- Carries the rating and type text under a robot vacuum cleaner for its whole life.
- Goes at the tail end of a recess in the moulded ABS underside. The recess is drawn 40 mm wide, 57.5 mm long and 0.5 mm deep, with corners of 3 mm radius. But the underside curves up toward the tail, so the recess keeps its full depth only for the first 33 mm from its front end, and has run out by 45 mm.
- Five lines of text at 3 mm pitch, across the recess's width.
- Carpet, sills and damp cloths rub along the underside, so nothing may stand out of the recess.
- Put on by hand, 0.5 mm from the recess's end and sides.
- 30,000 a year.

Five lines at 3 mm need 15 mm, so a height of 20 mm leaves a margin above and below. The width is 39 mm, which gives the hand 0.5 mm at each side of the recess.

Self-adhesive PET film stands wiping and rubbing better than paper. At 0.2 mm it lies 0.3 mm below the surface around it, so carpet doesn't catch its edge. That holds only where the recess has its full depth. At the tail end of a recess 57.5 mm long the label would lie 37 to 57 mm from the front end, and at least its last 12 mm would stand out on the bare, curved underside, where carpet can peel it. So the underside's designer is asked to shorten the recess to 30 mm, measured from the same front end; its width, depth and corners stay. This must be done before any labels are put on. At the tail end of this recess the label lies 9.5 to 29.5 mm from the front end, well within the flat 33 mm.

The corners have a radius of 2 mm. Set 0.5 mm from both edges, a square corner would ride up on the recess's 3 mm rounding and start to peel; the rounded one clears it by 0.3 mm. A plain outline like this is cut on a steel rule.

CAD program (CadQuery, mm):

```python
"""Rating label. The origin lies at its own centre, not at the recess's end; z = 0 is the printed side, which faces the floor."""

import cadquery as cq

LABEL_RECESS = (-20, 20, 79, 109)  # 30 long, as asked of the underside's designer
LABEL_LONG = 20


result = (
    cq.Workplane("XY")
    .rect(LABEL_RECESS[1] - LABEL_RECESS[0] - 1, LABEL_LONG)
    .extrude(0.2)
    .edges("|Z")
    .fillet(2)
)
```
